Please design the part that holds a service robot's two charging contacts and its docking receiver. Datum: floor level under the wheel axle, y to the rear.

- It stands on a steel plate whose top is at 35 mm, with M5 threads at x ±32, y 228.
- Its face shows through a cover window of 100 x 66, corners R8, centred at height 109. The cover's outside is at y 262.
- The contacts are round-ended bars, 80 x 10 x 6, at heights 115 and 132. They stand 3 mm proud of the face. Each has M3 threads at x ±30 and a hexagonal terminal post, 5.5 across flats, leaving forward from its middle.
- The receiver is 18 mm in diameter, at height 93, with a 24 mm flange behind.

The contacts carry up to 29.2 V. Reversing into the dock can press on them with 200 N. Keep behind y 205, and above height 105 behind y 215. Dry indoor use, 100 a year.

The part must insulate, hold three things in line with the dock, and take 200 N about 85 mm above its foot. I print it in PA12: it insulates, and 100 a year doesn't repay a mould for a shape with a foot, gussets and pockets.

The face block is 98.6 x 64.6, which leaves 0.7 mm to the window all round. It is 13 mm thick. Each contact lies in a pocket 3 mm deep, so half its thickness stands proud, and 6.6 mm of plastic separates the two pockets. Two M3 screws from behind hold each bar. The terminal post passes freely through a 7.5 mm hole, so no plastic is in the electrical clamp.

A 5 mm wall and a 5 mm foot carry the block. Two 4 mm gussets, 32 mm deep at the foot, join them. The screws sit 11 mm from the foot's front edge, so each pulls with about 800 N: to be tested.

The part in build123d (millimetres):

```python
"""Dock block. Insulates the charging contacts, and carries the receiver of the dock's beacon."""

import math
from build123d import *

BOND = 0.15
CHASSIS_Z = 30
CHASSIS_T = 5
CHASSIS_TOP = CHASSIS_Z + CHASSIS_T
DOCK, DOCK_Z, DOCK_FACE, DOCK_T, DOCK_BOLTS = (100, 66, 8), 109, 262, 13, [(-32, 228), (32, 228)]
CONTACT, CONTACT_Z, CONTACT_BOLTS, RECEIVER_Z, RECEIVER_D = (80, 10, 6), (115, 132), 60, 93, 18
CONTACT_SUNK = 3
UP = Vector(0, 0, 1)
BACK = Vector(0, 1, 0)
ON, MIDDLE, UNDER = ((Align.CENTER, Align.CENTER, end) for end in (Align.MIN, Align.CENTER, Align.MAX))
CUT = Mode.SUBTRACT
SIDES = (-1, 1)
CLEAR = {3: 3.4, 4: 4.5, 5: 5.5, 6: 6.6, 8: 9}  # clearance holes


def sin(degrees):
    return math.sin(math.radians(degrees))


def cos(degrees):
    return math.cos(math.radians(degrees))


def aim(point, way, across=None):
    """A place at point whose z points along way."""
    return Plane(origin=point, x_dir=across, z_dir=way).location


def block(x=(-400, 400), y=(-400, 400), z=(0, 1600)):
    return Solid.make_box(x[1] - x[0], y[1] - y[0], z[1] - z[0], Plane((x[0], y[0], z[0])))


def prism(face, plane, start, end):
    """A sketch's face, laid on a plane and drawn out between two distances along its normal."""
    return Solid.extrude(plane.offset(start) * face, plane.z_dir * (end - start))


def oblong(width, height, radius=None, grow=0):
    """A rectangle with round corners, or with round ends."""
    with BuildSketch() as outline:
        if radius:
            RectangleRounded(width + 2 * grow, height + 2 * grow, radius + grow)
        elif width == height:
            Circle(width / 2 + grow)
        else:
            SlotOverall(width + 2 * grow, height + 2 * grow)
    return outline.face()


def facing(z, turn=0, offset=0):
    """An upright plane through the body's axis that faces the front, or so many degrees round to the right."""
    across = Vector(cos(turn), sin(turn))
    return Plane(across * offset + UP * z, across, (sin(turn), -cos(turn), 0))


def drill(places, diameter, depth=None):
    """Holes at these places in the piece that is being built: through, or so deep."""
    with Locations(*places):
        Cylinder(diameter / 2, depth or 400, align=UNDER if depth else MIDDLE, mode=CUT)


back = DOCK_FACE - DOCK_T
with BuildPart() as dock:
    add(block((-49, 49), (back - 32, back + 5), (CHASSIS_TOP, CHASSIS_TOP + 5)))
    add(block((-49, 49), (back, back + 5), (CHASSIS_TOP, DOCK_Z)))
    add(prism(oblong(*DOCK, grow=-0.7), facing(DOCK_Z, 180), back, DOCK_FACE))
    for s in SIDES:  # gussets
        with BuildSketch(Plane.YZ.offset(s * 46)):
            Polygon((back - 32, CHASSIS_TOP + 5), (back, CHASSIS_TOP + 5), (back, DOCK_Z), align=None)
        extrude(amount=2, both=True)
    drill([(x, y, CHASSIS_TOP + 5) for x, y in DOCK_BOLTS], CLEAR[5], 6)
    drill([aim((0, DOCK_FACE, RECEIVER_Z), BACK)], RECEIVER_D + 2 * BOND, DOCK_T)
    drill([aim((s * CONTACT_BOLTS / 2, DOCK_FACE, z), BACK) for s in SIDES for z in CONTACT_Z], CLEAR[3], DOCK_T)
    add([prism(oblong(*CONTACT[:2], grow=0.2), facing(z, 180), DOCK_FACE - CONTACT_SUNK, DOCK_FACE) for z in CONTACT_Z], mode=CUT)
    drill([aim((0, DOCK_FACE, z), BACK) for z in CONTACT_Z], 7.5, DOCK_T)  # the contacts' posts pass freely

result = dock.part
```
